This part joins a two-blade carbon propeller to its shaft on an airship.

Datum: the large end of the shaft's cone, forward positive.
- Shaft: cone of 1:10 from 20 mm, 35 mm long, with an M8 thread in its end. A 4 × 4 × 22 mm key is centred at 17 mm, its top 10.7 mm from the axis. A washer of 23 mm diameter and an M8 screw pull the hub on.
- Gearbox face: at −2 mm, standing still.
- Propeller: back face at 29 mm, bore 25.4 mm, six M8 bolts on a 75 mm circle. The bolts reach 10 mm past its back face.
- Loads: 36 N m, 350 N forward pull, 3,000 rpm.
- It must come off in the field for seal changes.
- Eight a year.

A cone centres the propeller without play and comes off again with a puller screwed into the bolt holes, so the hub has a 1:10 bore, turned in 6061-T6. It is 38 mm long and ends 4 mm beyond the shaft. The washer therefore bears on the hub alone and can keep drawing it up the cone.

Friction on the cone carries the torque, and the key backs it up. Alone, the key would press on its slot with 36 / 0.0092 = 3.9 kN over 28 mm², or 140 MPa, about half of the alloy's yield. The keyway is broached right through.

The flange is 95 mm across and 12 mm thick, tapped for the six bolts with 10 mm engaged. Torque puts only 160 N on each. A 25.35 mm pilot, 10 mm long, centres the propeller. The hub's back end stops 3 mm short of the gearbox.

CAD program (OpenSCAD, mm):

```openscad
// Propeller hub. Its axis is z, forward positive; the datum, the large end of the shaft's cone, lies at z = 75.

$fn = 192;

SHAFT_D = 20;
// DIN 6885 A; roof of its way, from the axis
HUB_KEY_WIDTH = 4;
HUB_KEY_ROOF = 10.9;
PROP_SEAT_Y = 104;
PROP_HUB_D = 40;
PROP_FLANGE_T = 12;
PROP_PILOT_T = 10;
TAPER = 0.1;
TAPER_Y = 75;
// propeller flange: 6 x M8 on 75, pilot 25.4
PROP_PCD = 75;
PROP_BOLTS = 6;
PROP_PILOT = 25.4;
PROP_FLANGE_D = 95;

HUB_FACE = PROP_SEAT_Y + PROP_PILOT_T;
start = TAPER_Y + 1;
edge = 0.5;
eps = 0.01;

function taper_d(y) = SHAFT_D - TAPER * (y - TAPER_Y);

module ring_of(count, pcd, start = 0) {
    for (k = [0 : count - 1])
        rotate([0, 0, start + 360 * k / count])
            translate([pcd / 2, 0, 0])
                children();
}

// Half the section of the hub along z, with its corners broken.
module half_section() {
    hub_r = PROP_HUB_D / 2;
    flange_r = PROP_FLANGE_D / 2;
    pilot_r = (PROP_PILOT - 0.05) / 2;
    flange_back = PROP_SEAT_Y - PROP_FLANGE_T;
    bore_edge = edge * cos(atan(TAPER / 2));  // height of an edge measured along the taper

    polygon([
        // hub
        [hub_r - edge, start],
        [hub_r, start + edge],
        [hub_r, flange_back],
        // flange
        [flange_r - edge, flange_back],
        [flange_r, flange_back + edge],
        [flange_r, PROP_SEAT_Y - edge],
        [flange_r - edge, PROP_SEAT_Y],
        // pilot
        [pilot_r, PROP_SEAT_Y],
        [pilot_r, HUB_FACE - edge],
        [pilot_r - edge, HUB_FACE],
        // tapered bore
        [taper_d(HUB_FACE) / 2 + edge, HUB_FACE],
        [taper_d(HUB_FACE - bore_edge) / 2, HUB_FACE - bore_edge],
        [taper_d(start + bore_edge) / 2, start + bore_edge],
        [taper_d(start) / 2 + edge, start]
    ]);
}

// Through a hub.
module keyway(width, roof, start, end) {
    translate([0, -width / 2, start - eps])
        cube([roof, width, end - start + 2 * eps]);
}

module propeller_hub() {
    difference() {
        rotate_extrude()
            half_section();
        keyway(HUB_KEY_WIDTH, HUB_KEY_ROOF, start, HUB_FACE);
        ring_of(PROP_BOLTS, PROP_PCD)
            translate([0, 0, PROP_SEAT_Y - PROP_FLANGE_T - 1])
                cylinder(r = 4, h = PROP_FLANGE_T + 2);
    }
}

propeller_hub();
```
